This part closes the top of a vacuum chamber, carries a plasma source and lets in three precursor gases that must stay apart. Below, it meets an ISO-K200 flange with a 204 mm bore, held by claws round its rim; above, it takes the source's ISO-K160 flange, 180 mm across, whose 140 mm can hangs through it and whose four claws need M8 threads at 96 mm radius, at 45° to the axes. At 178°, 196° and 212°, 6 mm tubes arrive from inside at 94 mm radius and from outside at 102 mm, where their 22 mm nuts clear the source as it is lifted; the air load is 3.7 kN, the base pressure 6.7 × 10⁻⁷ mbar, and ten are needed a year.

The lid is a ring with a seal on each face, so I turn it from 304L, then mill and drill the rest. The rim is a standard ISO-K200 flange, 240 × 12 mm, and the top has the 153 mm recess of an ISO-K160 port. A 146 mm bore passes the 140 mm can with 3 mm all round.

Twelve millimetres is too thin for blind M8 holes 14 mm deep: they would open into the vacuum. A spigot of 202 mm diameter, 6 mm high, thickens the ring there to 18 mm and leaves 4 mm under each hole. Beside each thread only 1 mm is left to the lower seal's recess, which is under vacuum, so the holes must stand within 0.1 mm of their place, and the lid is leak-tested once they are tapped. 

The gas lines arrive at 102 mm radius outside but 94 mm inside. A straight hole at 102 mm would come out in the lower seal's recess, so each gas has its own slanted 4 mm way between two weld sockets.

CAD program (build123d, mm):

```python
"""Lid. ISO-K200 below, a wall port for ISO-K160 above."""

from math import cos, radians, sin
from build123d import *

UP = (0, 0, 1)
RIGHT = (1, 0, 0)
BACK = (0, 1, 0)
CUT = Mode.SUBTRACT
EDGE_BREAK = 0.3  # on cut edges that a hand meets
ISO200 = (240, 213)
ISO160 = (180, 153)
ISO_T = 12
ISO_RECESS = 4.5
CLAW_GROOVE, CLAW_TOOTH, RIM_GROOVE, RIM_GROOVE_Z = (15, 5), 2, 2, (4.5, 7.5)  # diameters under the outside; depths
LID_BORE, LID_SPIGOT = 146, 6
WALL_BOLT = 6
FOUR_CLAWS = range(45, 360, 90)
FEED_R, RING_FEED_R, FEED_ANGLES = 102, 94, (212, 196, 178)
LINE_D = 6
LINE_SOCKET, LINE_SEAT = LINE_D + 0.1, 2  # a weld end stands so deep in a block


def on(point, way=UP, x=None):
    """A place at that point, with its z along way."""
    return Location(Plane(origin=point, z_dir=way, x_dir=x or (BACK if abs(Vector(way).X) > 0.9 else RIGHT)))


def polar(radius, angle):
    return radius * cos(radians(angle)), radius * sin(radians(angle))


def turn(profile, mode=Mode.ADD, at=Location()):
    """Revolves (radius, z) points about z."""
    with BuildSketch(Plane(at * Plane.XZ.location)) as section:
        with BuildLine():
            Polyline(profile, close=True)
        make_face()
    revolve(section.sketch, Axis.Z.located(at), mode=mode)


def rod(d, start, end, points=((0, 0),), plane=Plane.XY, mode=Mode.ADD):
    with BuildSketch(plane.offset(start)) as section:
        with Locations(*points):
            Circle(d / 2)
    extrude(section.sketch, end - start, mode=mode)


def drill(d, start, end, points=((0, 0),), plane=Plane.XY):
    rod(d, start, end, points, plane, CUT)


def groove(inner, outer, z0, z1, at=(0, 0)):
    turn([(inner / 2, z0), (outer / 2, z0), (outer / 2, z1), (inner / 2, z1)], CUT, Pos(*at))


def claw_holes(size, angles, bolt=WALL_BOLT):
    return [polar(size[0] / 2 + bolt, a) for a in angles]


SEAT_GROOVE = (ISO200[1] - 11, ISO200[1])


def iso_flange(size):
    """ISO-K blank: face on z = 0, claw groove in its back, retaining-ring groove round its rim, and the edges of all three broken."""
    d = size[0]
    rod(d, 0, ISO_T)
    groove(d - CLAW_GROOVE[0], d - CLAW_GROOVE[1], ISO_T - CLAW_TOOTH, ISO_T)
    groove(d - RIM_GROOVE, d, *RIM_GROOVE_Z)
    rims = edges().filter_by(GeomType.CIRCLE)
    chamfer(rims.group_by(SortBy.RADIUS)[-1] + rims.group_by(Axis.Z)[-1].sort_by(SortBy.RADIUS)[:2], EDGE_BREAK)


LID_TAPPED, LID_WAY, LID_SOCKET = 14, (4, 12), (5, 3)  # slanted gas ways from the stubs to a bore over each ring feed
LID_WAYS = [Plane(Rot(0, 0, a) * on((FEED_R, 0, ISO_T), (RING_FEED_R - FEED_R, 0, -ISO_T), BACK)) for a in FEED_ANGLES]
RING_SOCKETS, FEED_SOCKETS = ([polar(radius, a) for a in FEED_ANGLES] for radius in (RING_FEED_R, FEED_R))

with BuildPart() as piece:
    iso_flange(ISO200)
    groove(*SEAT_GROOVE, 0, ISO_RECESS)
    rod(SEAT_GROOVE[0], -LID_SPIGOT, 0)
    drill(LID_BORE, -LID_SPIGOT, ISO_T)
    drill(ISO160[1], ISO_T - ISO_RECESS, ISO_T)
    drill(8, ISO_T - LID_TAPPED, ISO_T, claw_holes(ISO160, FOUR_CLAWS))
    drill(LINE_SOCKET, -LID_SPIGOT, 0, RING_SOCKETS)
    drill(LID_SOCKET[0], 0, LID_SOCKET[1], RING_SOCKETS)
    drill(LINE_SOCKET, ISO_T - LINE_SEAT, ISO_T, FEED_SOCKETS)
    for way in LID_WAYS:
        drill(*LID_WAY, -2, plane=way)
        with Locations(way.offset(LID_WAY[1])):
            Cone(LID_WAY[0] / 2, 0, 0.3 * LID_WAY[0], align=(Align.CENTER, Align.CENTER, Align.MIN), mode=CUT)

result = piece.part
```
